Design the vertical spindle of a turntable that carries 20 heated microscope slides. Datum: the turntable's underside on its axis, z up.

- Turntable: 4.76 mm plate with a 12 mm centre hole and three 4.5 mm holes at radius 14, at 0, 110 and 220 degrees. The spindle may not stand above it.
- Slip ring: bore 15, from z = -6 to -29, clamped on.
- Two 6001 bearings, bore 12, at z = -30 to -38 and -46 to -54. The spindle must not lift out of them.
- Belt pulley: bore 12, z = -60.3 to -76.3, held by a set screw, 1.3 N m.
- Chassis floor: z = -80.

A hand leaning on the rim gives 30 N at radius 192. Water, ethanol and oil may drip on it. Make 250 a year.

Everything is threaded on from below, so the diameters step down from the top: a 37 mm flange, a 14.98 mm neck for the slip ring, then 12 mm to the end. The shoulder at z = -30 seats the upper bearing.

The leaning hand gives 30 N x 192 mm = 5.8 N m. On the 12 mm journal that is 34 MPa, and across bearing centres 16 mm apart it is 360 N each. Both are low, so the bores set the size.

The journal is 12.007 mm, a light press in the inner rings. The tail is 11.98 mm, so the pulley slides on. A circlip groove just below the lower bearing keeps the spindle from lifting. On top, a 4 mm boss centres the turntable and stays below its surface. The flange has three M4 threads at the plate's uneven angles, so the plate fits one way only.

It is turned from 303 stainless, which cuts well and needs only passivating.

The model, in FreeCAD:

```python
"""Slide spindle."""

import FreeCAD as App
import Part
from FreeCAD import Vector

BRIDGE_H, HOUSING_H, FLANGE_H, SLIP_H = 26, 24, 6, 24
BORE = 12
JOURNAL, NECK, SLIP, END_PLAY = BORE + 0.007, 15, 0.02, 0.4  # k6: only the inner rings are pressed; pulley and slip ring slide on
SPINDLE_SCREWS = [App.Rotation(Vector(0, 0, 1), a).multVec(Vector(14, 0, 0)) for a in (0, 110, 220)]  # uneven, so that the turntable fits one way only


def holes(body, places, d, depth=6):
    tools = [Part.makeCylinder(d / 2, depth + 2, p - Vector(0, 0, depth + 1)) for p in places]
    return body.cut(tools)


def lathe(*outline):
    """A body of revolution about z from its outline (diameter, z)."""
    points = [Vector(d / 2, 0, z) for d, z in outline]
    face = Part.Face(Part.makePolygon(points + points[:1]))
    return face.revolve(Vector(0, 0, 0), Vector(0, 0, 1), 360)


boss = 4
neck = SLIP_H
tail = BRIDGE_H - 4.5

shoulder, end = -FLANGE_H - neck, BORE - SLIP
groove = shoulder - HOUSING_H - END_PLAY - 1
piece = lathe((0, boss), (BORE - 2.1, boss), (BORE - 0.1, boss - 1), (BORE - 0.1, 0), (36, 0), (37, -0.5), (37, 0.5 - FLANGE_H), (36, -FLANGE_H), (NECK - SLIP, -FLANGE_H), (NECK - SLIP, shoulder),
              (JOURNAL, shoulder), (JOURNAL, groove + 1.1),
              (11.5, groove + 1.1), (11.5, groove),  # DIN 471
              (end, groove), (end, groove - tail + 0.5), (BORE - 1, groove - tail), (0, groove - tail))
piece = holes(piece, SPINDLE_SCREWS, 4, FLANGE_H)

result = piece
Part.show(result)
```
